Two of these discs join the hub of a track wheel to its two running rings, in a rubber-tracked carrier of about one tonne. The hub offers an 80 mm spigot with a shoulder on each side, and each ring has a bore of 316 mm. On a driven wheel one disc passes on up to 350 N m, to a toothed ring that is welded to its inner face: nine hollow teeth with a wall of 12 mm, which between the teeth comes in to 120 mm from the centre. Mud and stones get in between the discs and must be able to fall out. 480 are needed a year.

The disc is flat and carries torque in its own plane, so a laser-cut plate does the job. I take 5 mm S235, which welds to hub and ring without preheating. Outside it is 315.6 mm and in the bore 80.2 mm, so it drops into both neighbours with 0.1 to 0.2 mm all round and centres the ring on the hub for welding.

Nine 54 mm holes on a 216 mm circle let dirt out and save about 0.8 kg of 2.9. They leave webs 19.9 mm wide. At that radius 350 N m is 3.2 kN, and over nine webs 5 mm thick the shear is under 4 MPa. The outer band keeps 22.8 mm of metal beside the weld to the ring. The holes reach out to 135 mm from the centre, so on a driven wheel the disc must be turned before welding until each hole lies in the middle of a hollow tooth; otherwise the toothed ring's wall runs across the holes and holds dirt back.

The model, in FreeCAD:

```python
"""Wheel disc."""

import math

import FreeCAD as App
import Part
from FreeCAD import Vector


def ring(radius, count, start=0.0, centre=(0, 0)):
    return [polar(radius, start + 360 * k / count, centre) for k in range(count)]


def polar(radius, angle, centre=(0, 0)):
    return centre[0] + radius * math.cos(math.radians(angle)), centre[1] + radius * math.sin(math.radians(angle))


WHEEL_R = 162
SPROCKET_TEETH = 9
DISC_T = 5
DISC_BORE = 80
RIM = (2 * WHEEL_R, 2 * WHEEL_R - 8, 35)

disc = Part.makeCylinder((RIM[1] - 0.4) / 2, DISC_T)
holes = [Part.makeCylinder((DISC_BORE + 0.2) / 2, DISC_T)]
holes += [Part.makeCylinder(54 / 2, DISC_T, Vector(x, y, 0)) for x, y in ring(108, SPROCKET_TEETH)]

result = disc.cut(holes)
Part.show(result)
```
